A conveyor bed's side rail has to rest on a steel post and follow the bed's slope. Design the piece between them; one shape should serve both sides of the stand, 4,000 a year.

Measure from the pivot, an M10 bolt through the post's outer face. A second M10 bolt, 30 mm above, must lock the angle. The post is 56.6 mm wide, reaches 30 mm inboard from that face and ends 49 mm above the pivot. From 6 mm inboard its top slopes down at 45 degrees, so that the rail's bolts can swing past.

When level, the rail's underside lies 64 mm above the pivot. Two M10 bolts hold it, 35 mm either side of centre and 15 mm inboard of the post's outer face. Slopes reach 40 degrees each way.

The rail brings 1,950 N down on the line of its bolts. One and a half times that must not bend the piece permanently.

An L does the job: a web bolted flat on the post's outer face and a flange under the rail. It is symmetric about the pivot, so it fits either side.

The load acts 17.5 mm from the web's middle. On a 100 mm wide, 5 mm plate of S235 that is 82 MPa, or about 110 MPa at the inside of the bend. At one and a half times the load it is 165 MPa. A 4 mm plate would reach about 250 MPa, past the 235 MPa yield.

The curved slot is 11 mm wide on a 30 mm radius. Its end centres lie at 39 degrees, and the bolt's play adds the last degree to make 40.

The blank is laser-cut and folded once, to a 5 mm inside radius. The bed holes lie only 4.5 mm from the bend and would distort in folding, so they are drilled afterwards. The web's lower corners are clipped by 22 mm.

The model, in FreeCAD:

```python
"""Bracket. Origin on the pivot's axis, in the bracket's outer face, 5 mm outboard of the post's; the flange points toward +x."""

import math

import FreeCAD as App
import Part
from FreeCAD import Vector

HOLE = 11                         # ISO 273 medium clearance for M10, in holes and slots
BRACKET_L, BRACKET_H, BRACKET_FLANGE, BRACKET_T = 100, 80, 35, 5
BRACKET_BEND_R = BRACKET_T        # the tightest that this plate bends
BRACKET_CLIP, BRACKET_R = 22, 2   # lower corners, flange corners
PIVOT_DROP, LOCK_R = 64, 30       # bed face to pivot bolt, pivot bolt to lock bolt
TILT = 40                         # each way
ARC = TILT - 1                    # the lock bolt's play in its slot gives the last degree
BED_PITCH, BED_INSET = 70, 20     # M10 bed bolts: along the rail, from the bracket's outer face


def polar(radius, angle):
    """Point in the outer face, by its angle from +y toward +z."""
    a = math.radians(angle)
    return Vector(0, radius * math.cos(a), radius * math.sin(a))


# L section, with the bend's two arcs about one centre
y0 = -BRACKET_L / 2
bottom = PIVOT_DROP - BRACKET_H
outer_r = BRACKET_BEND_R + BRACKET_T
bend = Vector(outer_r, y0, PIVOT_DROP - outer_r)
diagonal = Vector(-math.sqrt(0.5), 0, math.sqrt(0.5))

p1 = Vector(0, y0, bottom)
p2 = Vector(0, y0, bend.z)
p3 = Vector(bend.x, y0, PIVOT_DROP)
p4 = Vector(BRACKET_FLANGE, y0, PIVOT_DROP)
p5 = Vector(BRACKET_FLANGE, y0, PIVOT_DROP - BRACKET_T)
p6 = Vector(bend.x, y0, PIVOT_DROP - BRACKET_T)
p7 = Vector(BRACKET_T, y0, bend.z)
p8 = Vector(BRACKET_T, y0, bottom)
section = Part.Wire([
    Part.LineSegment(p1, p2).toShape(),
    Part.Arc(p2, bend + diagonal * outer_r, p3).toShape(),
    Part.LineSegment(p3, p4).toShape(),
    Part.LineSegment(p4, p5).toShape(),
    Part.LineSegment(p5, p6).toShape(),
    Part.Arc(p6, bend + diagonal * BRACKET_BEND_R, p7).toShape(),
    Part.LineSegment(p7, p8).toShape(),
    Part.LineSegment(p8, p1).toShape(),
])
bracket = Part.Face(section).extrude(Vector(0, BRACKET_L, 0))

# lower corners
corners = [e for e in bracket.Edges
           if abs(e.CenterOfMass.z - bottom) < 0.01
           and abs(abs(e.CenterOfMass.y) - BRACKET_L / 2) < 0.01]
bracket = bracket.makeChamfer(BRACKET_CLIP, corners)

# flange corners
corners = [e for e in bracket.Edges
           if abs(e.CenterOfMass.x - BRACKET_FLANGE) < 0.01
           and abs(abs(e.CenterOfMass.y) - BRACKET_L / 2) < 0.01]
bracket = bracket.makeFillet(BRACKET_R, corners)

# pivot hole and lock slot
pivot = Part.makeCylinder(HOLE / 2, BRACKET_T, Vector(0, 0, 0), Vector(1, 0, 0))

start, end = 90 - ARC, 90 + ARC
r_in, r_out = LOCK_R - HOLE / 2, LOCK_R + HOLE / 2
arc = Part.Wire([
    Part.Arc(polar(r_out, start), polar(r_out, 90), polar(r_out, end)).toShape(),
    Part.Arc(polar(r_out, end), polar(LOCK_R, end) + polar(HOLE / 2, end + 90),
             polar(r_in, end)).toShape(),
    Part.Arc(polar(r_in, end), polar(r_in, 90), polar(r_in, start)).toShape(),
    Part.Arc(polar(r_in, start), polar(LOCK_R, start) + polar(HOLE / 2, start - 90),
             polar(r_out, start)).toShape(),
])
slot = Part.Face(arc).extrude(Vector(BRACKET_T, 0, 0))

# bed bolt holes
bed_holes = [Part.makeCylinder(HOLE / 2, BRACKET_T,
                               Vector(BED_INSET, y, PIVOT_DROP - BRACKET_T))
             for y in (-BED_PITCH / 2, BED_PITCH / 2)]

result = bracket.cut([pivot, slot] + bed_holes)
Part.show(result)
```
